At each end of a brazed heat exchanger, two tap-water tunnels have to cross a dry gap between the end plate and a flat cover. This part carries the water across, or closes off the gap where the cover is blind.

Requirements:
- The plate's flat land stands 1.88 mm off the cover. It is 0.42 mm thick and flat out to 23.15 mm diameter round an 18 mm hole, and that hole continues through the plates behind.
- The cover is plain or has a 14 mm hole on the same axis.
- The part is brazed to both faces with copper; gaps may be 0.1 mm at most. At the nominal step it may not hold the plate off its seat.
- It must keep its place while plates are stacked on it.
- Pressure inside is 15 bar on test, with air outside.
- Tap water flows at 8 L/min, up to 110 °C.
- 80,000 a year are needed.

Thickness decides whether this ring seals. I make it 1.86 mm, held to ±0.02, in the 1.88 mm step. At a true 1.88 mm step the gap is then 0 to 0.04 mm, which copper fills, and the ring doesn't prop the plate up.

It is turned and parted from 304 tube. Both braze faces are cut in one chucking, so the thickness doesn't depend on a second clamping.

The outside is 23 mm, which when centred stays on the land's 23.15 mm flat and gives a braze face 2.5 mm wide round the hole. A 17.8 mm pilot stands 0.8 mm above that face. It passes right through the 0.42 mm land, with 0.1 mm of play all round, and locates the ring without a fixture. The 16 mm bore is wider than the cover's 14 mm hole, so it doesn't throttle the flow, and it leaves 0.9 mm of wall in the pilot.

CAD program (CadQuery, mm):

```python
"""Spacer ring. It lies on the cover at z = 0; its pilot stands in the end plate's tunnel hole."""

import cadquery as cq

PITCH = 2.3
SHEET, FOIL = 0.38, 0.04  # precision steel strip, +-0.015, and the copper that is pressed with it
WALL = SHEET + FOIL  # a plate is drawn with its foil on, before this runs into the joints
DEPTH = PITCH - WALL  # from land to land
TUNNEL_D = 18
RING_D, RING_BORE, RING_T = 23, 16, DEPTH - 0.02  # never thicker than the lands are deep
PILOT_D, PILOT_L = TUNNEL_D - 0.2, 0.8

result = (
    cq.Workplane("XY")
    .circle(RING_D / 2)
    .circle(RING_BORE / 2)
    .extrude(RING_T)
    .union(
        cq.Workplane("XY")
        .circle(PILOT_D / 2)
        .circle(RING_BORE / 2)
        .extrude(RING_T + PILOT_L)
    )
)
```
